A slip-on gas nozzle has to stay on a robot welding gun's head through every move, yet pull off by hand for cleaning.

- The head is a 19 mm cylinder with a groove 17.5 mm in diameter and 6.5 mm wide.
- The nozzle's bore is 19 mm nominal and slides closely over the head.
- This part lives in the groove, grips the nozzle all round and keeps it central.
- It goes into the groove over the 19 mm head, without tools that cut or heat.
- It works hot, close to the arc, through many nozzle changes.
- One per gun, 1,000 guns a year.

A thin spring suits a light grip that must survive many changes. I use 301 stainless spring strip, 0.25 mm thick and 6 mm wide, which leaves 0.5 mm of side play in the groove.

The strip is formed into a rounded square. Its four flats rest on the 17.5 mm groove floor, and its four corners bulge out to 19.6 mm, 0.3 mm a side beyond the head. The nozzle presses these lobes in, and four of them hold it centrally. A plain round hoop would either lie loose in the groove or grip at uncertain points.

A 0.7 mm split in the middle of one flat lets the ring open over the head and snap into place. There it stays clear of the gripping corners.

The blank is laser cut and bent round a four-lobed mandrel, so the only tooling is the mandrel.

CAD program (FreeCAD, mm):

```python
"""Retaining ring."""

import FreeCAD as App
import Part
from FreeCAD import Vector

RING_GROOVE = (17.5, 13, 19.5)
RING_T, RING_W, RING_R, RING_SPLIT = 0.25, 6, 6.8, 0.7  # its four lobes grip the nozzle


def rounded_square(side, radius):
    box = Part.makeBox(side, side, RING_W, Vector(-side / 2, -side / 2, -RING_W / 2))
    upright = [e for e in box.Edges if abs(e.tangentAt(e.FirstParameter).z) > 0.99]
    return box.makeFillet(radius, upright)


inside = RING_GROOVE[0]
bore = rounded_square(inside, RING_R)
split = Part.makeBox(RING_SPLIT, inside, RING_W, Vector(-RING_SPLIT / 2, 0, -RING_W / 2))
ring = rounded_square(inside + 2 * RING_T, RING_R + RING_T).cut(bore).cut(split)

result = ring
Part.show(result)
```
